This half of a toy's gearbox closes against a cover; zero is the output shaft's axis in the joint plane, with y up and z away from the cover, in mm. Screws of 1.4 mm come through it into the cover at (8.6, -3.4) and (-7.6, -6), and 1 mm steel pins from the cover end in it at z 5.05: one at (-7.76, 1.72), with an 11.4 wheel whose hub ends at z 4.2, one at (6.96, 4.88), with a pawl and its spring near the joint. A 4.1 shaft runs through it at 900 rpm, with a 13.5 gear ending at z 2.05, and pushes outward with a 7 mm flange when knocked; a 6×15 motor, front face at z 5.25, sits at (-13.4, -2.24) and goes in with its 3.5 pinion already on. The box stands on a floor at y -7.9 and is screwed down onto bosses at (±4.7, -3, 7.55); gear and pawl forces reach 23 N, and 200,000 are made yearly.

The shaft runs straight in the plastic, so the case is moulded in acetal, which slides well dry. Walls are 0.9 mm, and the outline wraps round the gears, pins and screws in arcs and tangents.

The shaft's bearing is a boss outside the wall with a 4.19 mm bore, 2.5 mm long. Inside, a raised ring faces the gear at 0.15 mm and takes the knocks. It is cut away on one side, because the wheel turns there.

The motor is pressed into a cradle 6 mm long, but only its first 3 mm are tight, at 5.95 mm.

The pins also line up the two halves. The wheel's pin gets a round hole and the pawl's a slot with 0.3 mm of travel pointing at the first, since two mouldings never shrink quite alike. A post and a block close the pawl's and the spring's places.

Two lugs, 1.3 mm thick, reach over the bosses. Their holes lie across the mould's opening and need a slide.

CAD program (FreeCAD, mm):

```python
"""Gear case. The joint plane lies at z -1.35 here, so every z is 1.35 less than in the text above."""

import math

import FreeCAD as App
import Part
from FreeCAD import Vector

AXIS_Z = 21  # the output shaft's height in the toy
WALL = 0.9
DRAFT = 0.75
CORNER_R = WALL / 2  # where walls meet inside
BELLY_Z = 12.2
FLOOR_Z = BELLY_Z + WALL
CLEAR = 1.6
BOSS_D = 3.2
LUG_SCREWS, LUG_Z, LUG_T = [(6.2, -4.7), (6.2, 4.7)], 18, 1.3
WAIST_D = 4.1
MODULE, PINION_TEETH, WHEEL_TEETH, OUTPUT_TEETH = 0.3, 9, 37, 44
COMPOUND_ANGLE, MOTOR_ANGLE = 167.5, 215
COVER_BACK, CASE_JOINT, CASE_BACK = -4.4, -1.35, 3.9
OUTPUT_FACE = (-1.2, 0.7)
PIN_D = 1
PIN_L = 8
PIN_SLOT = 0.3
END_PLAY = 0.15
JOURNAL_PLAY = 0.045
BEARING_END = 6.5
THRUST_R = 4.2
THRUST_ARC = 250
STOP_R = 5.3
STOP_ANGLE = -14
PAWL_R = 8.5
PAWL_ANGLE = 35
PAWL_W = 1.2
SPRING_AT = 3
SPRING_L = 3.5
CASE_SCREWS = [Vector(8.6, -3.4, 0), Vector(-7.6, -6, 0)]
DRIVE_D = 6
CRADLE_L = 6

ORIGIN, UP = Vector(0, 0, 0), Vector(0, 0, 1)


def polar(r, angle):
    return Vector(r * math.cos(math.radians(angle)), r * math.sin(math.radians(angle)), 0)


def lean(height, angle=DRAFT):
    return height * math.tan(math.radians(angle))


def turned(points, arc=360):
    """A profile of (radius, z) revolved about z, evenly to both sides of +x."""
    profile = Part.Face(Part.makePolygon([Vector(x, 0, z) for x, z in points + points[:1]]))
    if arc < 360:
        profile.rotate(ORIGIN, UP, -arc / 2)
    return profile.revolve(ORIGIN, UP, arc)


def post(at, d, z0, z1):
    """A round boss or core pin, d across at its tip z1 and drafted toward its root z0."""
    height = abs(z1 - z0)
    return Part.makeCone(d / 2 + lean(height), d / 2, height, Vector(at.x, at.y, z0), Vector(0, 0, z1 - z0))


def drafted_block(width, depth, height, taper):
    """A block that stands centred on the origin and narrows upward by the taper."""
    x, y, inset = width / 2, depth / 2, lean(height, taper)
    block = Part.makeWedge(-x, 0, -y, -y + inset, -x + inset, x, height, y, y - inset, x - inset)
    block.rotate(ORIGIN, Vector(1, 0, 0), 90)
    return block


def level(edges, z):
    """Those of the edges that lie flat at height z."""
    return [e for e in edges if all(abs(p.z - z) < 0.005 for p in [e.CenterOfMass] + [v.Point for v in e.Vertexes])]


def circles(edges, z, radius):
    """Those of the edges that are arcs of this radius at height z."""
    return [e for e in level(edges, z) if isinstance(e.Curve, Part.Circle) and abs(e.Curve.Radius - radius) < 0.001]


OUTPUT_CENTRES = MODULE * (PINION_TEETH + OUTPUT_TEETH) / 2
MOTOR_CENTRES = MODULE * (PINION_TEETH + WHEEL_TEETH) / 2
COMPOUND_AT = polar(OUTPUT_CENTRES, COMPOUND_ANGLE)
DRIVE_AT = COMPOUND_AT + polar(MOTOR_CENTRES, MOTOR_ANGLE)
PAWL_AT = polar(PAWL_R, PAWL_ANGLE)
PAWL_REACH = polar(STOP_R, STOP_ANGLE) - PAWL_AT
PAWL = App.Placement(PAWL_AT, App.Rotation(UP, math.degrees(math.atan2(PAWL_REACH.y, PAWL_REACH.x))))  # x toward the pin on the output gear that the pawl stops, y outward
SPRING_SEAT = PAWL_W / 2 + SPRING_L


def case_plan(less, z):
    """The gear case's outline at height z, less a margin: arcs round what it holds, joined by tangents."""
    seat = PAWL.multVec(Vector(SPRING_AT, 3.2, 0))
    rounds = [(ORIGIN, AXIS_Z - FLOOR_Z), (CASE_SCREWS[0], 1.9), (seat, 2.9), (PAWL_AT, 2.7), (COMPOUND_AT, 6.9), (DRIVE_AT, DRIVE_D / 2 + WALL + 0.1), (CASE_SCREWS[1], 1.9)]
    normals = [math.degrees(math.atan2((q - p).y, (q - p).x) - math.acos((r - s) / (q - p).Length)) for (p, r), (q, s) in zip(rounds, rounds[1:] + rounds[:1])]
    arcs = []
    for (centre, r), a, b in zip(rounds, normals[-1:] + normals, normals):
        sweep = (b - a) % 360
        arcs.append([centre + polar(r - less, a + sweep * t) + Vector(0, 0, z) for t in (0, 0.5, 1)])
    edges = []
    for arc, after in zip(arcs, arcs[1:] + arcs[:1]):
        edges += [Part.Arc(*arc).toShape(), Part.LineSegment(arc[2], after[0]).toShape()]
    return Part.Wire(edges)


def case_block(less, z):
    """That outline from the joint of case and cover to z, with draft."""
    return Part.makeLoft([case_plan(less, CASE_JOINT), case_plan(less + lean(z - CASE_JOINT, 0.6), z)], True, True)


def case_room(floor):
    """The room in either half, rounded where the wall meets the floor."""
    room = case_block(WALL, floor)
    return room.makeFillet(CORNER_R, level(room.Edges, floor))


def pawl_block(x0, x1, y0, y1, root, tip):
    """A drafted block, laid out from the pawl's pivot."""
    block = drafted_block(x1 - x0, y1 - y0, root - tip, -0.6)
    block.translate(Vector((x0 + x1) / 2, (y0 + y1) / 2, tip))
    return block.transformed(PAWL.toMatrix())


def lug_holes(length=2.5):
    return [Part.makeCylinder(CLEAR / 2, length, Vector(y, LUG_Z - AXIS_Z - 0.5, x), Vector(0, 1, 0)) for x, y in LUG_SCREWS]


def pin_seats():
    """Blind seats for the free ends of the steel pins, which line the case up with its cover: a hole for the gear's pin,
    and for the pawl's a slot that points at it and takes up the two mouldings' shrinkage."""
    r, way = (PIN_D + 0.02) / 2, PAWL_AT - COMPOUND_AT
    base, length, x = Vector(0, 0, COVER_BACK + 0.1), PIN_L + 0.1, PIN_SLOT / 2
    hole = Part.makeCylinder(r, length, COMPOUND_AT + base)
    outline = Part.Wire([
        Part.LineSegment(Vector(-x, -r, 0), Vector(x, -r, 0)).toShape(),
        Part.Arc(Vector(x, -r, 0), Vector(x + r, 0, 0), Vector(x, r, 0)).toShape(),
        Part.LineSegment(Vector(x, r, 0), Vector(-x, r, 0)).toShape(),
        Part.Arc(Vector(-x, r, 0), Vector(-x - r, 0, 0), Vector(-x, -r, 0)).toShape(),
    ])
    slot = Part.Face(outline).extrude(Vector(0, 0, length))
    slot.rotate(ORIGIN, UP, math.degrees(math.atan2(way.y, way.x)))
    slot.translate(PAWL_AT + base)
    return [hole, slot]


def bearing_bore():
    """The shaft runs in its last 2.5 mm."""
    r, floor = WAIST_D / 2 + JOURNAL_PLAY, CASE_BACK - WALL
    return turned([(0, CASE_JOINT), (r + 0.2, CASE_JOINT), (r + 0.12, floor + 0.7), (r, BEARING_END - 2.5), (r, BEARING_END), (0, BEARING_END)])


floor, r = CASE_BACK - WALL, DRIVE_D / 2
inside = pawl_block(SPRING_AT - 0.6, SPRING_AT + 0.6, SPRING_SEAT - 1, SPRING_SEAT + 2, floor, CASE_JOINT)  # closes the spring's pocket
inside = inside.multiFuse([post(at, BOSS_D, floor, CASE_JOINT) for at in CASE_SCREWS + [polar(PAWL_R + 0.5, PAWL_ANGLE)]])
inside = inside.common(case_block(WALL / 2, CASE_BACK))

case = case_block(0, CASE_BACK).cut(case_room(floor))
case = case.fuse(inside).removeSplitter()

# the thrust face for the output gear and the shaft's flange, cut away for the wheel; the bearing outside it
face = OUTPUT_FACE[1] + END_PLAY
thrust = turned([(1, floor), (THRUST_R + 0.05, floor), (THRUST_R, face), (1, face)], THRUST_ARC)
thrust.rotate(ORIGIN, UP, COMPOUND_ANGLE - 180)
case = case.fuse(thrust).removeSplitter()
case = case.makeFillet(CORNER_R, circles(case.Edges, floor, THRUST_R + 0.05))
case = case.fuse(post(ORIGIN, WAIST_D + 2 * WALL, CASE_BACK, BEARING_END)).removeSplitter()
bearing_foot = circles(case.Edges, CASE_BACK, WAIST_D / 2 + WALL + lean(BEARING_END - CASE_BACK))
case = case.makeFillet(CORNER_R - 0.1, bearing_foot)  # it ends short of the lugs

# the cradle: a press seat for the 6 mm can
end = CASE_BACK + CRADLE_L
cradle = turned([(r - 0.025, CASE_BACK), (r + WALL, CASE_BACK), (r + WALL - 0.06, end), (r + 0.25, end), (r + 0.04, end - 0.4), (r - 0.025, CASE_BACK + 3)])
cradle.translate(DRIVE_AT)
case = case.fuse(cradle).removeSplitter()
case = case.cut(Part.makeCylinder(1.9, end - CASE_JOINT, DRIVE_AT + Vector(0, 0, CASE_JOINT)))

for x, y in LUG_SCREWS:
    lug = drafted_block(BOSS_D + 0.3, LUG_T + 0.05, x + BOSS_D / 2 - CASE_BACK, 0.55)
    lug.translate(Vector(y, LUG_Z - AXIS_Z + LUG_T / 2, CASE_BACK))
    case = case.fuse(lug).removeSplitter()
for hole in lug_holes():
    case = case.cut(hole)
case = case.cut(bearing_bore())
for at in CASE_SCREWS:
    case = case.cut(post(at, CLEAR, CASE_JOINT, CASE_BACK))
for at in (COMPOUND_AT, PAWL_AT):
    case = case.fuse(post(at, 2.4, CASE_BACK, CASE_BACK + 0.8))
for seat in pin_seats():
    case = case.cut(seat)

result = case.removeSplitter()
Part.show(result)
```
